Customers want to drill holes for their own switches and aerials without spoiling the robot's deck. Give them a replaceable plate for its front end.

Datum: deck centre, on its top face, x forward. The deck is 270 mm wide, ends at x = 223 and has 15 mm corners. It has a window 48 × 200 mm, centred at x = 179, which the plate must close. M3 threads, 3 mm deep, are at (156, ±120) and (211, ±72); the screws are 5 mm long under the head.

A lidar in the middle of the deck is 77 mm square and looks out from 16 mm above it, so the plate and its screw heads must stay well below that. The deck's 50 kg, spread evenly, puts about 39 N over the window. Outdoor use; 250 a year.

A flat sheet does this job, and it is easy for the customer to drill or to replace. I choose 2 mm aluminium: the 5 mm screws then use all 3 mm of the deck's thread and don't stick out below.

Over the 48 mm window the 39 N bends it with 39 × 48/8 = 234 N mm. A 200 mm strip 2 mm thick sees under 2 MPa, so there is plenty left after holes are drilled.

The plate is 80 mm long, from x = 143 to the deck's front edge. That overlaps the window by 12 mm behind and 20 mm in front, and stays far from the lidar. It is as wide as the deck, and its front corners repeat the 15 mm radius, so no edge stands out to catch. With 3 mm screw heads it rises 5 mm in all, below the lidar's view. It is laser-cut, brushed and anodised, with 3.4 mm holes for the screws.

The part in CadQuery (millimetres):

```python
"""Accessory plate."""

import cadquery as cq

SIDES = (1, -1)  # left, right
CLEAR = {3: 3.4, 4: 4.5, 8: 9, 10: 11}  # clearance holes
DECK_L, DECK_W, DECK_CORNER = 446, 270, 15
ACCESSORY_L, ACCESSORY_T = 80, 2
ACCESSORY_SCREWS = [(x, s * y) for x, y in ((156, 120), (211, 72)) for s in SIDES]

plate = (
    cq.Workplane("XY")
    .center((DECK_L - ACCESSORY_L) / 2, 0)
    .rect(ACCESSORY_L, DECK_W)
    .extrude(ACCESSORY_T)
    .edges("|Z and >X")
    .fillet(DECK_CORNER)
)
screw_holes = (
    cq.Workplane("XY")
    .pushPoints(ACCESSORY_SCREWS)
    .circle(CLEAR[3] / 2)
    .extrude(ACCESSORY_T)
)

result = plate.cut(screw_holes)
```
